In each motor pod of a drone, the speed controller gives its heat to the pod's aluminium lid. This part lies between the two.

- Board: 66 mm round, flat underneath, with all components on top. It has four 3.2 mm holes on a 28.5 mm radius, 90° apart.
- Lid: a flat disc, 66.4 mm across, with 3.4 mm holes in line with the board's. Four 2.9 mm screws pass through the whole stack and draw it together.
- Gap between board and lid: up to 1 mm.
- Heat to pass: about 10 W.
- The board works at 44.4 V, and the lid can be touched from outside, so the two must stay insulated.
- Vibration, damp air and outdoor temperatures.
- 480 a year.

Two things are asked at once: pass heat and block current. Soft silicone sheet with a ceramic filler does both (plain silicone, at about 0.2 W/m K, passes too little heat), and it fills the small unevenness between board and lid, where air would insulate.

I keep it thin, 0.5 mm, because the temperature step grows with thickness. Over about 3,385 mm², and with an assumed conductivity of 1.5 W/m K, 10 W spread evenly makes a step of about 1 K. Under the transistors it is more: if all the heat goes through a fifth of the area, about 5 K, which is still small.

The disc is 66 mm across, the same as the board, so the whole underside is cooled. Play on the screws can shift pad and board apart by 0.4 mm and bare that much of the board's edge. Four 3.4 mm holes clear the screws, which also keep the pad in place, so it needs no glue and comes out with the lid.

The pad can't insulate the screws: they are steel, touch the lid and can touch the walls of the board's holes. So these holes must be unplated, and the copper on every layer of the board must end at least 1 mm short of them and of the board's rim. Check this on the board before it is fitted.

It is cut flat by laser, which needs no die at this number.

CAD program (FreeCAD, mm):

```python
"""Thermal pad."""

import math

import FreeCAD as App
import Part
from FreeCAD import Vector

CLEAR = {2.5: 2.9, 3: 3.4, 4: 4.5, 5: 5.5, 6: 6.6}  # ISO 273 medium clearance holes
PAD_T = 0.5
LID_HOLE_R, LID_HOLE_ANGLES = 28.5, (45, 135, 225, 315)
ESC_R = 33


def polar(r, angle):
    return (r * math.cos(math.radians(angle)), r * math.sin(math.radians(angle)))


LID_HOLES = [polar(LID_HOLE_R, a) for a in LID_HOLE_ANGLES]


def holes(points, d, depth):
    """Round holes, as cylinders to cut from the part."""
    return [Part.makeCylinder(d / 2, depth + 2, Vector(x, y, -1)) for x, y in points]


pad = Part.makeCylinder(ESC_R, PAD_T)
pad = pad.cut(holes(LID_HOLES, CLEAR[3], PAD_T))

result = pad
Part.show(result)
```
